The housing of our welding carriage is a hood folded from 1.5 mm mild steel, open on one side. A flat 4 mm cover closes that side. We need the rim inside the hood's edge that the cover is screwed to, flush with that edge.

Coordinates are y to the rear and z up, from the hood's lower front corner, outside. The hood's outer line runs (0, 0), (0, 68), (48, 191), (200, 191), (200, 0), with 1.5 mm inside bend radii; its bottom is open. Five of the cover's M4 screws sit at (33.3, 125.8), (92, 181), (160, 181), (190, 141) and (190, 22).

A sliding arm leaves through this side. Its felt wiper fills y = 7 to 67 up to z = 33 and must stay free. Technicians reach in through the opening, so keep it large. The cover comes off at every service, and the threads must survive that. 300 a year.

The rim has to stiffen the hood's open edge, hold five M4 threads and leave room for hands. It is laser-cut flat from the same 1.5 mm mild steel as the hood, so it welds to it without trouble and is powder coated with it.

The outer edge follows the inside of the hood, bend radii included, and so locates itself for welding. The band is 17 mm wide, which puts the screws exactly on its middle line.

A thread cut in 1.5 mm sheet would soon strip, so the holes are 5.4 mm, for steel M4 clinch nuts pressed in from inside. That leaves 5.8 mm of metal on either side of each hole.

The front leg stops at z = 36, which is 3 mm above the wiper. The rear leg runs down to the hood's lower edge, because the lowest screw sits there at z = 22. The bottom stays open.

CAD program (FreeCAD, mm):

```python
"""Cover frame. The rim on which the side cover closes; at the front it ends above the arm."""

import FreeCAD as App
import Part
from FreeCAD import Vector

BODY_RIGHT = 71
BODY_L = 200
BODY_Y = BODY_L / 2
SHEET, BEND_R = 1.5, 1.5
HOOD_H, CREASE_H, SLOPE_BACK = 191, 68, 48
HOOD_PROFILE = [(0, 0), (0, CREASE_H), (SLOPE_BACK, HOOD_H), (BODY_L, HOOD_H), (BODY_L, 0)]
FRAME_W, FRAME_HOLE, FRAME_FRONT = 17, 10, 36
FRAME_PLACES = [(1, 66), (2, 44), (2, 112), (3, 50), (3, 169)]  # face of the hood and distance along it
FRAME_X = BODY_RIGHT - SHEET


def hood_section(inset):
    """A sheet with the outline of the housing seen from the side, out to a line that far inside its skin."""
    outline = [(BODY_L, -30), *HOOD_PROFILE[-2:0:-1], (0, -30)]
    corners = [Vector(FRAME_X, y, z) for y, z in outline]
    inward = [Vector(1, 0, 0).cross(corners[(i + 1) % len(corners)] - corner).normalize()
              for i, corner in enumerate(corners)]
    points = []
    for i, corner in enumerate(corners):
        before, after = inward[i - 1], inward[i]
        points.append(corner + (before + after) * (inset / (1 + before.dot(after))))
    sheet = Part.Face(Part.makePolygon(points + points[:1])).extrude(Vector(SHEET, 0, 0))
    bends = [e for e in sheet.Edges
             if abs(e.CenterOfMass.x - FRAME_X - SHEET / 2) < 0.01 and e.CenterOfMass.z > 0]
    return sheet.makeFillet(BEND_R, bends)


def hood_edge(face, distance):
    """A place on the hood's right edge, and the direction out of the skin."""
    start, end = (Vector(BODY_RIGHT, *p) for p in HOOD_PROFILE[face:face + 2])
    along = (end - start).normalize()
    return start + along * distance, Vector(1, 0, 0).cross(along)


FRAME_SCREWS = [point - out * FRAME_HOLE for point, out in (hood_edge(*place) for place in FRAME_PLACES)]
CLINCH_HOLE = {3: 4.2, 4: 5.4, 5: 6.4}

frame = hood_section(SHEET).cut(hood_section(SHEET + FRAME_W))
frame = frame.cut(Part.makeBox(SHEET, BODY_L + 2, 31, Vector(FRAME_X, -1, -31)))
frame = frame.cut(Part.makeBox(SHEET, BODY_Y, FRAME_FRONT, Vector(FRAME_X, 0, 0)))
for screw in FRAME_SCREWS:
    frame = frame.cut(Part.makeCylinder(CLINCH_HOLE[4] / 2, SHEET, screw, Vector(-1, 0, 0)))

result = frame
Part.show(result)
```
